In a robot's tool, a small screw actuator pushes a slide to and fro. The slide runs beside the screw, and this part connects its bracket to the actuator's nut. Measured from the screw's axis:

- Nut: flange 20 mm across with two M3 threads 14 mm apart, in line toward the bracket; its body is 7.88 mm across and stands 6 mm out of the flange's face.
- Bracket: an end face 8 mm wide, in the same plane as the flange's face, centred 45.5 mm to the side. It has two M4 threads, 4 mm above and below the axis.
- Push and pull: 100 N, 130 N when the motor stalls, along the screw.
- Left and right slides are mirror images; one part should serve both.
- Outdoors, in rain.
- 80 a year.

Both neighbours present their faces in one plane, so a straight piece of flat bar does the job: 16 × 6 mm, sawn to 64.5 mm and drilled. No face needs milling.

The thickness equals the length of the nut's body, which sits in an 8 mm hole and ends flush. Two 3.4 mm holes beside it take the M3 screws, and two 4.5 mm holes at the other end the M4.

The offset push bends the bar flat. The weakest section is at the M4 holes, where 16 − 2 × 4.5 = 7 mm of width is left: 130 × 45.5 / (7 × 6² / 6) = 141 MPa at stall, against a yield of about 240 MPa in 6061-T6.

All holes lie symmetrically about the bar's centre line, so the same piece turned over fits the opposite slide. Tumbling breaks the edges and anodising keeps off the weather.

CAD program (CadQuery, mm):

```python
"""Holder link. Ties a holder's bracket to the nut of its own actuator.
The screw's axis runs along x, at y = -128 and z = -23.5; bracket and flange bear on the face at x = -17."""

import cadquery as cq

CLEARANCE = {2.5: 2.9, 3: 3.4, 4: 4.5, 5: 5.5, 6: 6.6, 8: 9, 10: 11, 12: 13.5}
WIRE_Y = -148
CLAMP_BACK = 9.5
HOLDER_FACE = WIRE_Y - CLAMP_BACK
HOLDER_T = 12
HOLDER_X = -36.5
HOLDER_LENGTH = 39
HOLDER_WALL = 8
HOLDER_Y = HOLDER_FACE - HOLDER_T - HOLDER_WALL / 2
LINK_H, LINK_T = 16, 6
PUSH_Z, PUSH_Y = -23.5, -128  # axes of the small linear actuators; y of those that move the holders
NUT_D = 8
NUT_HOLES = 14

LINK_ENDS = (HOLDER_Y - 7, PUSH_Y + 12)

link = (
    cq.Workplane("YZ", origin=(HOLDER_X + HOLDER_LENGTH / 2, 0, PUSH_Z))
    .center(sum(LINK_ENDS) / 2, 0)
    .rect(LINK_ENDS[1] - LINK_ENDS[0], LINK_H)
    .extrude(LINK_T)
    .faces(">X")
    .workplane(origin=(0, 0, PUSH_Z))
    .pushPoints([(HOLDER_Y, -4), (HOLDER_Y, 4)])
    .hole(CLEARANCE[4])
    .pushPoints([(PUSH_Y - NUT_HOLES / 2, 0), (PUSH_Y + NUT_HOLES / 2, 0)])
    .hole(CLEARANCE[3])
    .pushPoints([(PUSH_Y, 0)])
    .hole(NUT_D)
)

result = link
```
